This is the fixed core of a drone's outer-rotor motor: it joins stator and bearings to the arm.

Datum: the motor's axis, with z = 0 on top of the mounting plate.
- Plate: 2.5 mm thick, with a 28 mm centre hole and four holes for M4 on a 40 mm circle. Screws come from below.
- Stator: bore 31 mm, from z 12.5 to 27.5. Its coils and leads hang down to z 9, outside 54 mm diameter.
- Two 6901 bearings (12 x 24 x 6) sit at z 5 to 11 and z 23.5 to 29.5. The lower one goes in from below, the upper from above.
- A wave washer, 23.6 mm outside, needs 1.2 mm of height under the upper outer ring.
- Above this part, the turning bell starts at z 33.5.
- Thrust pulls the shaft upward with 70 N; the stator reacts 2.5 N m.
- 160 a year, cooled by air drawn up through the plate.

Both bearings and the stator must share one axis, so this is a turned part. I choose 6061 aluminium: it is light, and leads the stator's heat to the plate.

The lower seat is 23.99 mm, a press fit, under a shoulder with a 22 mm bore. Thrust pushes the outer ring up against that shoulder, so it never depends on the press. The upper seat is 24.015 mm and 7.2 deep: its bearing floats on the wave washer, which keeps the pair preloaded.

Outside, the tube is 30.96 mm for the stator, which rests on a step at z 12.5. Glue in the 0.02 mm gap round the tube takes the 2.5 N m, at about 0.1 N/mm² of shear. A 27.7 mm spigot centres the base in the plate. The flange is 48 mm across and 5.5 thick, so an M4 x 8 screw uses its full thread without standing proud. Four 13 mm scallops take weight out between the screws. They and the threads are milled after turning.

The model, in build123d:

```python
"""Motor base. z = 0 is the arm's axis, 6.5 mm below the top of the mounting plate."""

import math
from build123d import *

MOTOR_PLATE_Z = 4
MOTOR_PLATE_THICK = 2.5
MOTOR_PILOT = 28
MOTOR_Z = MOTOR_PLATE_Z + MOTOR_PLATE_THICK
MOTOR_SCREWS, BASE_D, BASE_FLANGE, BASE_SCALLOP = 40, 48, 5.5, 13
BEARING_D = 24
BEARING_WIDE = 6
SEAT_D = BEARING_D - 0.01
FLOAT_D = BEARING_D + 0.015
WAVE_ROOM = 1.2
LOWER_BEARING_Z, UPPER_BEARING_Z = 11.5, 30
STATOR_BORE = 31
STATOR_Z = 19
CUT = Mode.SUBTRACT


def polar(d, count, start=0):
    """Points evenly spaced on a circle of diameter d."""
    return [(d / 2 * math.cos(a), d / 2 * math.sin(a)) for a in (math.radians(start + 360 * k / count) for k in range(count))]


def profile(points, plane=Plane.XZ):
    """A closed sketch of straight lines."""
    return plane * Face(Wire.make_polygon([Vector(*p) for p in points]))


def rods(d, z0, z1, spots=((0, 0),), mode=Mode.ADD, plane=Plane.XY):
    """Round bosses along a plane's normal."""
    add([Solid.make_cylinder(d / 2, z1 - z0, Plane(plane.from_local_coords((x, y, z0)), plane.x_dir, plane.z_dir)) for x, y in spots], mode=mode)


def holes(d, z0, z1, spots=((0, 0),), plane=Plane.XY):
    rods(d, z0, z1, spots, CUT, plane)


MOTOR_POINTS = polar(MOTOR_SCREWS, 4, 45)
BASE_TOP = UPPER_BEARING_Z + BEARING_WIDE
BASE_FOOT = MOTOR_Z - 2
BASE_OUTLINE = [(MOTOR_PILOT / 2 - 0.45, BASE_FOOT), (MOTOR_PILOT / 2 - 0.15, BASE_FOOT + 0.3), (MOTOR_PILOT / 2 - 0.15, MOTOR_Z), (BASE_D / 2, MOTOR_Z), (BASE_D / 2, MOTOR_Z + BASE_FLANGE),
                (STATOR_BORE / 2 + 1.2, MOTOR_Z + BASE_FLANGE), (STATOR_BORE / 2 + 1.2, STATOR_Z), (STATOR_BORE / 2 - 0.02, STATOR_Z), (STATOR_BORE / 2 - 0.02, BASE_TOP - 0.5), (STATOR_BORE / 2 - 0.52, BASE_TOP)]
BASE_BORE = [(SEAT_D / 2 + 0.5, BASE_FOOT), (SEAT_D / 2 + 0.5, LOWER_BEARING_Z - 0.5), (SEAT_D / 2, LOWER_BEARING_Z), (SEAT_D / 2, LOWER_BEARING_Z + BEARING_WIDE), (BEARING_D / 2 - 1, LOWER_BEARING_Z + BEARING_WIDE),
             (BEARING_D / 2 - 1, UPPER_BEARING_Z - WAVE_ROOM), (FLOAT_D / 2, UPPER_BEARING_Z - WAVE_ROOM), (FLOAT_D / 2, BASE_TOP - 0.3), (FLOAT_D / 2 + 0.3, BASE_TOP)]

with BuildPart() as part:
    revolve(profile(BASE_OUTLINE + BASE_BORE[::-1]), Axis.Z)
    holes(4, BASE_FOOT, STATOR_Z, MOTOR_POINTS)
    holes(BASE_SCALLOP, BASE_FOOT, STATOR_Z, polar(BASE_D, 4))

result = part.part
```
